Design the swinging handle frame of a 6-litre kettle. The datum is the point midway between its two pivots, which lie on one horizontal line.

- Each pivot is a 9 mm hole in an upright steel tab 2 mm thick, with its inner face 81.3 mm from the datum. The tab is 18 mm wide, and its rounded top ends 9.8 mm above the datum.
- The lid between them has a radius of 73.5 mm and must lift out past the frame. Its knob reaches 20.5 mm above the datum.
- A separate hand grip, 96 mm long, 34 mm across and 65 g, turns freely on the frame through 6.1 mm end bores. It must not slide along.
- The grip's centre is at most 140 mm above the datum.
- The frame folds at least 90° to either side, and stays up when let go near upright.
- It lifts 70 N in use, 105 N without lasting set and 200 N without breaking.
- It can't come off the tabs. Steam surrounds it.
- 20,000 a year.

One length of 5.5 mm S355 wire makes frame, pivots and spring. It passes the grip's 6.1 mm bores with 0.3 mm a side.

The top is straight for 99 mm, between two cranks that stop the 96 mm grip from sliding. It lies 123 mm above the pivots, which leaves 85 mm between knob and grip for the hand. The legs bow out to 202 mm overall, then come in to straight shanks that lie flat on the tabs and pass the lid with 2.3 mm a side. Below them the wire turns out through the holes and curls into closed eyes.

The wire former sets each leg 2° wide. Squeezed in, it presses on its tab with an estimated 24 N, and that friction holds the handle up. The price is 24 N × 118 mm / 16.3 mm³, about 170 MPa at the top before any load. The crank's inside is the weak spot, so the 105 N set test decides.

The second leg is bent after the grip is on, and the eyes are curled through the tabs. Bare S355 rusts in steam, so frame, grip and tabs are black zinc plated together after that last bend.

The part in CadQuery (millimetres):

```python
"""Bail. The origin is the middle of the grip, 122.7 mm above the datum."""

import math
import cadquery as cq

BAIL_D, BAIL_CHAMFER, EYE_TAIL = 5.5, 0.5, 7.5
LEG = [(49.5, 8, -60), (2.5, 8, 32), (17, 42, -104), (5.5, 20, 42), (18.5, 6, 90)]  # the last straight lies against the tab
EYE = [(0.5, 7, 140)]  # curled after it has passed through the tab


def bail_line(bends, tail):
    """Half of the bail's middle line, from the middle of the grip outward."""
    line, way = cq.Workplane("XZ"), 0
    for straight, radius, angle in bends:
        chord = 2 * radius * math.sin(math.radians(abs(angle) / 2))
        chord_way = math.radians(way + angle / 2)
        line = line.polarLine(straight, way).tangentArcPoint(
            (chord * math.cos(chord_way), chord * math.sin(chord_way))
        )
        way += angle
    return line.polarLine(tail, way).wire().val()


def bail_half(bends, tail):
    path = bail_line(bends, tail)
    half = cq.Workplane("YZ").circle(BAIL_D / 2).sweep(path)
    return half.faces("%PLANE").faces(">X").edges().chamfer(BAIL_CHAMFER)


half = bail_half(LEG + EYE, EYE_TAIL)
bail = half.union(half.mirror("YZ"), clean=False)

result = bail
```
